A robot vacuum finds its charging dock by infrared beacons inside it. This part closes the dock's front. The origin is the floor under the parked robot's centre; the dock lies toward -x.

- Dock body: outer face hollow, radius 180.9 about the origin, between two round lobes of radius 22 at (-184, ±85.5). Sizes are at z 112; below that the wall leans in by 0.6 degrees.
- Opening to fill: z 42 to 112, all that lies ahead of x -190 at its foot and x -191.2 at its top, lower corners of radius 7.
- Two bosses at (-182, ±78), tops at z 42.1, with 2.3 mm holes.
- Cap above z 112: a rectangle reaching x -153 and y ±108, corners 25, wall 2 mm. It overhangs the hollow, and must not stand open below.
- Two sprung contacts, 8 mm wide, pass through at 15 degrees either side of the middle, z 69 to 76.5, and move in and out.
- Infrared must pass; the inside should not be seen.
- 50,000 a year.

The part has to be a window and an outer wall at once. Dark polycarbonate that passes infrared hides the boards, lets the beacons through and stands a knock from the robot.

The wall is 2.2 mm thick and follows the hollow and both lobes, with 0.1 mm of gap to the body's opening. Moulding makes this curved shape in one piece. The mould opens along z: its halves also form the upright ends, which lean by 1 degree, and only the contacts' openings need slides.

At z 112 a flange, 1.6 mm thick, runs forward inside the cap and ends 0.4 mm short of its wall, so the overhang is closed from below between y -105 and 105. A flange that stopped at y ±97.5 would leave a crescent up to 4 mm wide open beside each lobe, as far as y ±105.9; what stays open beyond y ±105 is less than 1 mm wide. Two ears, 2 mm thick, lie on the bosses and have 3.2 mm holes.

The contacts' openings are 13 mm wide and 10.5 high, with rounded corners. That leaves about 2 mm beside each contact and 1.5 mm above and below, so it moves without rubbing.

CAD program (FreeCAD, mm):

```python
"""Dock front. Passes the beacons' light; its top flange closes the cap's overhang between y -105 and 105."""

import math
import FreeCAD as App
import Part
from FreeCAD import Vector

WALL = 2
THIN = 1.6
DRAFT = 1
DEEP = 0.6
PLAY = 0.2
BODY_SCREW = 2.9  # thread-forming
CLEAR = {BODY_SCREW: 3.2}
CHARGE_ANGLE = 165
DOCK_X = (-253, -153)
DOCK_HALF = 108
DOCK_CORNER = 25
DOCK_LOBE, DOCK_LOBE_R, DOCK_FOOT_Z = (-184, 85.5), 22, 2
DOCK_BAND_Z = (42, 112)
DOCK_BAND_X = -190
DOCK_EAR = (-182, 78)
CONTACT_Z = (30, 69, 76.5)


def tan(angle):
    return math.tan(math.radians(angle))


def polar(radius, angle, about=(0, 0)):
    return about[0] + radius * math.cos(math.radians(angle)), about[1] + radius * math.sin(math.radians(angle))


def block(x0, x1, y0, y1, z0, z1, radius=0, along=Vector(0, 0, 1)):
    """A box, with its edges in one direction rounded."""
    box = Part.makeBox(x1 - x0, y1 - y0, z1 - z0, Vector(x0, y0, z0))
    if radius:
        edges = [e for e in box.Edges if abs(e.tangentAt(e.FirstParameter).dot(along)) > 0.5]
        box = box.makeFillet(radius, edges)
    return box


def dock_outline(inset, z):
    """Rounded at the back, with two lobes in front and a hollow between them for the robot."""
    (lobe_x, lobe_y), lobe_r = DOCK_LOBE, DOCK_LOBE_R - inset
    back, side, corner = DOCK_X[0] + 0.5 + inset, lobe_y + lobe_r, DOCK_CORNER - 0.5 - inset
    hollow_r, meets = math.hypot(*DOCK_LOBE) - lobe_r, math.degrees(math.atan2(lobe_y, lobe_x))

    def line(start, end):
        return Part.LineSegment(Vector(*start, z), Vector(*end, z)).toShape()

    def arc(radius, angles, about=(0, 0)):
        return Part.Arc(*[Vector(*polar(radius, angle, about), z) for angle in angles]).toShape()

    return Part.Wire([
        line((back + corner, side), (lobe_x, side)),
        arc(lobe_r, (90, 30, meets - 180), (lobe_x, lobe_y)),
        arc(hollow_r, (meets, 180, -meets)),
        arc(lobe_r, (180 - meets, -30, -90), (lobe_x, -lobe_y)),
        line((lobe_x, -side), (back + corner, -side)),
        arc(corner, (-90, -135, -180), (back + corner, corner - side)),
        line((back, corner - side), (back, side - corner)),
        arc(corner, (180, 135, 90), (back + corner, side - corner)),
    ])


def dock_shell(inset, bottom=DOCK_FOOT_Z):
    """Has its size at the top and narrows downward by the draft."""
    top = DOCK_BAND_Z[1]
    narrowed = inset + (top - bottom) * tan(DEEP)
    return Part.makeLoft([dock_outline(inset, top), dock_outline(narrowed, bottom)], True, True)


def dock_band(grow=0):
    """The part of the dock's wall that is dark."""
    low, high = DOCK_BAND_Z
    spread = (high - low) * tan(DRAFT)
    x, z = DOCK_BAND_X - grow, low - grow
    corners = [(x, z), (-140, z), (-140, high + 1), (x - spread, high + 1), (x, z)]
    profile = Part.Face(Part.makePolygon([Vector(u, -130, v) for u, v in corners]))
    band = profile.extrude(Vector(0, 260, 0))
    edges = [e for e in band.Edges if e.CenterOfMass.distanceToPoint(Vector(x, 0, z)) < 0.01]
    return band.makeFillet(7, edges)


def contact_openings():
    _, low, high = CONTACT_Z
    middle = polar(math.hypot(*DOCK_LOBE) - DOCK_LOBE_R, CHARGE_ANGLE)[1]
    return [block(-182, -165, y - 6.5, y + 6.5, low - 1.5, high + 1.5, 2, Vector(1, 0, 0)) for y in (middle, -middle)]


low, high = DOCK_BAND_Z
front = dock_shell(0).cut(dock_shell(WALL + PLAY, 0)).common(dock_band(-0.1))

# its ends close the crescents beside the lobes
inset = WALL + 0.4
flange = block(DOCK_X[0] + inset, DOCK_X[1] - inset, inset - DOCK_HALF, DOCK_HALF - inset, high, high + THIN, DOCK_CORNER - inset)
flange = flange.common(block(DOCK_LOBE[0], 0, 3 - DOCK_HALF, DOCK_HALF - 3, high, high + THIN))
flange = flange.cut(Part.Face(dock_outline(WALL + PLAY, high)).extrude(Vector(0, 0, THIN)))
front = front.fuse(flange).removeSplitter()

ears, holes = [], []
for y in (DOCK_EAR[1], -DOCK_EAR[1]):
    ear = block(DOCK_EAR[0] - 4, DOCK_EAR[0] + 22, y - 4.5, y + 4.5, low + 0.1, low + 0.1 + WALL, 2)
    ears.append(ear.common(dock_shell(1)))
    holes.append(Part.makeCylinder(CLEAR[BODY_SCREW] / 2, 3, Vector(DOCK_EAR[0], y, low)))
front = front.multiFuse(ears).removeSplitter()

for tool in holes + contact_openings():
    front = front.cut(tool)

result = front.removeSplitter()
Part.show(result)
```
